Upper half of the housing for two cells in a toy's ring. Origin: spin axis and the ring's middle plane; y to the rear, z up.

- Cell holder: 52 x 24 x 13, centred at (0, 24.6, 0), slid in from the rear onto the lower half's ledges at z = -6.7, which the ring's lower shell backs at z = -8. A bulkhead closes the rear at y = 36.8.
- Lower half meets it at z = 0. Left (-x): 2.5 mm pins reach up to z = 2.8 at (-31, 9.4) and 3.6 at (-11, 9.6). Right: gripping holes for 2.5 mm pins, mirrored, mouths at z = 0 and -0.8, 3 deep.
- Gearbox eyes between the halves: 5 across, 1.6 thick, centred at (±11, 9.6, 0).
- Gearbox's rear face: y = 5.
- Ring shell over the rear: inner face at z = 8. Its front edge runs through (±33.2, 8.6), (±32, 15), (±28, 22.5), (±21, 24), (±21, 29.5), (±15, 32.8) and (0, 34); ahead of it the roof is open to above.
- Panel post: 3.9 x 6 tenon, 5 long, ending at z = 8 at (-14.45, 26.6), pushed in with up to 45 N.
- Other models' limbs: 4.4 mm socket, 5.4 deep, at (0, 16.5), from z = 8.
- 200,000 yearly.

The holder's top is at 6.5 and the ring's shell at 8, so an ABS roof 1.3 mm thick fits between 6.7 and 8. The case is only a roof and a front wall. The rear stays open for the holder, and two short inner walls guide its ends with 0.2 mm of play.

On the right I mould 2.5 mm pins, on the left bosses with gripping holes, which fit the lower half. The pair at x = ±11 passes through the gearbox's eyes and clamps them, so the same pins close the case and hold it to the gearbox.

The post's tenon gets a socket 5 mm deep standing on the roof, with 1.3 mm walls. It slides until four crush ribs grip its last 2 mm or so. The roof can't take the push alone: 45 N would bend it about 0.7 mm even if its whole width, 65 mm, were held at the inner walls' ends, 11 mm ahead of the tenon. It comes to rest on the holder after 0.2 to 0.4 mm. The ledges under the holder are strips 1.3 mm thick, too weak for the push without the ring's lower shell beneath them, so the holder and that shell must both be in place before the post is pushed home.

For other models there is a 4.4 mm stud, split by a 1 mm slit so that its halves spring. Its draft takes it from 4.4 mm at the root to 4.2 at the tip, so by itself it would be up to 0.2 mm loose in a 4.4 mm socket, which would never press the halves. Each half therefore has an upright rib on its back, 0.8 mm round and without draft. The two bring the stud to 4.5 mm across, so the socket presses each half in by 0.05 mm. The ribs run down to the roof, because one that began higher would catch in the mould. On the stud's lowest millimetre, which the slit leaves whole, they crush instead. Small ribs on the front wall and a curved ridge on the roof complete the shape. Walls lean 3 degrees where the tool's halves meet.

The part in FreeCAD (millimetres):

```python
"""Battery case. The upper half, with the panel post's socket and a split stud for the kit's other forms."""

import math
import FreeCAD as App
import Part
from FreeCAD import Vector

WALL, RIB = 1.3, 1.0
DRAFT, SHUT_OFF = 1, 3  # degrees; the second where the mould's halves meet on a wall's end
CRUSH, SLIP = 0.08, 0.1  # a push fit is tight on three flats or on crush ribs, and clear elsewhere
CRUSH_RIB_D, CRUSH_LENGTH = 0.8, 2  # each push fit goes home with 25 to 45 N
PLAY = 0.2
LEAD_IN = 0.3
SLIT = 1.0  # makes a stud, peg or eye springy
PEG_D, PEG_LENGTH, HOLE_DEPTH = 2.5, 2.8, 3
HOLE_BOSS_D = 4.8
EYE_D, EYE_T = 5, 1.6  # flat eyes that the pegs pass through
REACH = 60  # beyond the ring
RING_H = 9.3
BOSS_FLOOR = 6.6
FACE = 1.5
CENTRE = (0, 0)
REAR_EYE = (11, 9.6)
CASE_R, CASE_FRONT, CASE_H = 36.4, 6.7, RING_H - WALL
CASE_PEG, CASE_SIDE_Y = (31, 9.4), 15.5
CASE_RIDGE, CASE_RIDGE_H = [(31.3, 9.3), (24.3, 18.3), (15, 21.5)], 9.2
CASE_RIBS, CASE_RIB_W, CASE_RIB_OUT = (22, 29), 1.3, 1
CASE_STUD_AT, CASE_STUD = (0, 16.5), (4.4, 5.4)
STUD_GRIP = 4.5  # across the stud's two ribs, which a 4.4 socket presses together
HOLDER_L = 52
HINGE_AT = (-12.5, 26.4, 67.6)
KNUCKLE_T = 3.9
POST_Y = 26.6
POST_W = 6
POST_SEAT = 5


def about(at, length, width, start, end, taper=DRAFT):
    """A block drawn out from one level to another, narrowing by the draft."""
    height = abs(end - start)
    x, y = length / 2, width / 2
    inset = height * math.tan(math.radians(taper))
    block = Part.makeWedge(-x, 0, -y, inset - y, inset - x, x, height, y, y - inset, x - inset)
    block.rotate(Vector(0, 0, 0), Vector(1, 0, 0), math.copysign(90, end - start))
    return block.translated(Vector(at[0], at[1], start))


def rectangle(x0, x1, y0, y1, start, end, taper=DRAFT):
    return about(((x0 + x1) / 2, (y0 + y1) / 2), abs(x1 - x0), abs(y1 - y0), start, end, taper)


def circle(at, d, start, end, taper=DRAFT):
    """A round bar from one level to another, narrowing by the draft."""
    height = abs(end - start)
    base, way = Vector(at[0], at[1], start), Vector(0, 0, math.copysign(1, end - start))
    if not taper:
        return Part.makeCylinder(d / 2, height, base, way)
    return Part.makeCone(d / 2, d / 2 - height * math.tan(math.radians(taper)), height, base, way)


def polygon(at, across, sides, rotation, start, end):
    """A regular prism; across is twice the distance from its axis to a flat."""
    radius = across / 2 / math.cos(math.pi / sides)
    points = []
    for i in range(sides):
        angle = math.radians(rotation + i * 360 / sides)
        points.append(Vector(at[0] + radius * math.cos(angle), at[1] + radius * math.sin(angle), start))
    return Part.Face(Part.makePolygon(points + points[:1])).extrude(Vector(0, 0, end - start))


def handed(points, hand):
    return [(hand * x, y) for x, y in points]


def peg(at, d, start, end, taper=0):
    """A peg or tenon with a lead-in at its tip."""
    solid = circle(at, d, start, end, taper)
    tip = [e for e in solid.Edges if abs(e.CenterOfMass.z - end) < 0.001]
    return solid.makeChamfer(LEAD_IN, tip)


def lead_in(at, d, mouth, size=LEAD_IN):
    """The cone that opens a hole's mouth."""
    depth = size + SLIP
    return Part.makeCone(d / 2 + size, d / 2 + size - depth, depth, Vector(at[0], at[1], mouth))


def peg_pin(at, mouth, end, d=PEG_D, crush=CRUSH):
    """A six-sided hole for a round peg or shaft. Every other flat is tight, so that its boss gives in bending."""
    pin = polygon(at, d + SLIP, 6, 0, mouth, end).common(polygon(at, d - crush, 3, 30, mouth, end))
    return pin.fuse(lead_in(at, d, mouth))


def mortise(at, length, width, mouth, tip, floor):
    """A rib on each wall grips the last of a square tenon, which ends at tip."""
    ribs = [(length / 2, 0), (width / 2, 90), (length / 2, 180), (width / 2, 270)]
    start = tip + CRUSH_LENGTH + LEAD_IN
    socket = about(CENTRE, length + SLIP, width + SLIP, floor, mouth, -DRAFT / 2)
    more = SLIP + 2 * LEAD_IN
    socket = socket.fuse(about(CENTRE, length + more, width + more, mouth, mouth - LEAD_IN - SLIP, 45))
    for reach, angle in ribs:
        r, a = reach + (CRUSH_RIB_D - CRUSH) / 2, math.radians(angle)
        socket = socket.cut(circle((r * math.cos(a), r * math.sin(a)), CRUSH_RIB_D, floor, start, 0))
    return socket.translated(Vector(at[0], at[1], 0))


def cored_hole(at, start, floor):
    """A peg hole that goes on with draft, so that its boss is no lump."""
    land = start + HOLE_DEPTH
    return peg_pin(at, start, land).fuse(circle(at, PEG_D - PLAY, land, floor, DRAFT / 2))


def finish_boss(case, at, end, mate_end, pegged):
    """Gives a boss its peg, which reaches into the boss opposite, or its hole."""
    if pegged:
        return case.fuse(peg(at, PEG_D, end, -mate_end - PEG_LENGTH))
    return case.cut(cored_hole(at, end, BOSS_FLOOR))


def case_body(inset):
    """The round-backed case; it is open at the back, where the ring's rear closes it."""
    disc = circle(CENTRE, 2 * (CASE_R + 2 * inset), 0, CASE_H - inset, SHUT_OFF)
    return disc.common(rectangle(-REACH, REACH, CASE_FRONT + inset, REACH, 0, CASE_H - inset, SHUT_OFF))


def case_eye_gap(hand):
    return about((hand * REAR_EYE[0], REAR_EYE[1] - WALL), EYE_D + 2 * PLAY, EYE_D + 4 * WALL, 0, EYE_T / 2, 0)


def case_half():
    """The halves close over the gearbox's rear eyes: pegs on the right, holes on the left."""
    room = case_body(WALL)
    for hand in (1, -1):
        for x, y in (REAR_EYE, CASE_PEG):
            room = room.cut(rectangle(hand * x - HOLE_BOSS_D / 2, hand * x + HOLE_BOSS_D / 2, CASE_FRONT, y + HOLE_BOSS_D / 2, 0, CASE_H, -DRAFT / 2))
        side = HOLDER_L / 2 + PLAY
        room = room.cut(rectangle(hand * side, hand * (side + WALL), CASE_FRONT, CASE_SIDE_Y, 0, CASE_H, -DRAFT / 2))
    case = case_body(0).cut(room)
    for hand in (1, -1):
        for x in CASE_RIBS:
            case = case.fuse(about((hand * x, CASE_FRONT), CASE_RIB_W, 2 * CASE_RIB_OUT, 0, CASE_H - WALL))
        case = case.cut(case_eye_gap(hand))
        case = finish_boss(case, (hand * REAR_EYE[0], REAR_EYE[1]), EYE_T / 2, EYE_T / 2, hand > 0)
        case = finish_boss(case, (hand * CASE_PEG[0], CASE_PEG[1]), 0, 0, hand > 0)
    return case.removeSplitter()


post_at, (stud_d, stud_h) = (HINGE_AT[0] - KNUCKLE_T / 2, POST_Y), CASE_STUD
right = [Vector(x, y, CASE_H) for x, y in CASE_RIDGE]
left = [Vector(x, y, CASE_H) for x, y in reversed(handed(CASE_RIDGE, -1))]
outline = Part.Wire([
    Part.Arc(*right).toShape(),
    Part.LineSegment(right[-1], left[0]).toShape(),
    Part.Arc(*left).toShape(),
    Part.LineSegment(left[-1], right[0]).toShape(),
])
ridge = Part.Face(outline).extrude(Vector(0, 0, CASE_RIDGE_H - CASE_H))

case = case_half()
case = case.fuse(ridge.cut(ridge.translated(Vector(0, -FACE, 0))))
case = case.fuse(about(post_at, KNUCKLE_T + 2 * WALL, POST_W + 2 * WALL, CASE_H, CASE_H + POST_SEAT))
case = case.removeSplitter()
case = case.cut(mortise(post_at, KNUCKLE_T, POST_W, CASE_H + POST_SEAT, CASE_H, CASE_H))
case = case.fuse(peg(CASE_STUD_AT, stud_d, CASE_H, CASE_H + stud_h, DRAFT))
for hand in (1, -1):  # a rib without draft on the back of each half; it starts at the roof, so that it leaves the mould
    rib_at = (CASE_STUD_AT[0] + hand * (STUD_GRIP - CRUSH_RIB_D) / 2, CASE_STUD_AT[1])
    case = case.fuse(peg(rib_at, CRUSH_RIB_D, CASE_H, CASE_H + stud_h))
case = case.removeSplitter()
case = case.cut(about(CASE_STUD_AT, SLIT, 2 * stud_d, CASE_H + RIB, CASE_H + stud_h, -DRAFT))

result = case.removeSplitter()
Part.show(result)
```
